- What it does: takes the play out of a microscope's stage guide. It sits between the moving carrier and the fixed arm.
- Datum: the carrier's flat back, and the arm's middle plane.
- It slides sideways in a channel on the carrier, 8.2 mm wide with 3 mm high walls, from 4.8 to 12.8 mm out.
- The arm's flank lies at 45 degrees: 16.1 mm out at the level of the carrier's back, and 1 mm nearer the middle for each millimetre of height. The flank ends 13.2 mm out, 2.9 mm above the back. Up to 6 mm of height is free.
- Spring: 3.9 mm outside and 2.9 mm inside, with its axis 2 mm above the back. It rests 3.4 mm out and gives 9 N at 6.1 mm length.
- It follows 10.3 mm of stage travel along the greased ABS flank, and up to 0.5 mm of wear and tolerance. Larger loads go into the guide itself.
- One per microscope, 50,000 a year.

The spring pushes sideways, and the play to remove is both sideways and front to back. A 45 degree wedge turns 9 N of spring force into about 9 N toward the front, while the spring's other end pushes the carrier sideways.

Acetal slides on ABS with little wear and moulds in one shot. The block is 8 mm wide, so it has 0.1 mm on each side in the channel, and 4 mm high. It reaches from 9.5 to 15.3 mm out, which leaves the spring its 6.1 mm.

The slanted face is 4.5 mm long, but the flank touches only 3.0 mm of it, from 0.8 to 2.9 mm above the back. At 9 x √2 = 12.7 N over 24 mm², the pressure is 0.53 MPa. The wedge ends in a 0.8 mm high flat, not in a sharp edge that would mould badly.

A slightly tapered pin, 2.6 mm thick and 4 mm long, stands on the inner face and keeps the spring in place during assembly.

The model, in CadQuery:

```python
"""Gib. A sprung wedge on the carrier's back: it presses the carrier sideways and toward the front.

z = 0 is the carrier's back. x = 0 is the wedge's inner face, 9.5 mm from the arm's middle plane, and -x points outward.
"""

import cadquery as cq

shoe_l = 5.8
shoe_w = 8
shoe_t = 4
shoe_land = 0.8

gib = (
    cq.Workplane("XZ")
    .polyline([(0, 0), (0, shoe_t), (shoe_t - shoe_land - shoe_l, shoe_t), (-shoe_l, shoe_land), (-shoe_l, 0)])
    .close()
    .extrude(shoe_w / 2, both=True)
)
post = cq.Workplane("YZ", origin=(0, 0, shoe_t / 2)).circle(2.6 / 2).extrude(4, taper=2)

result = gib.union(post)
```
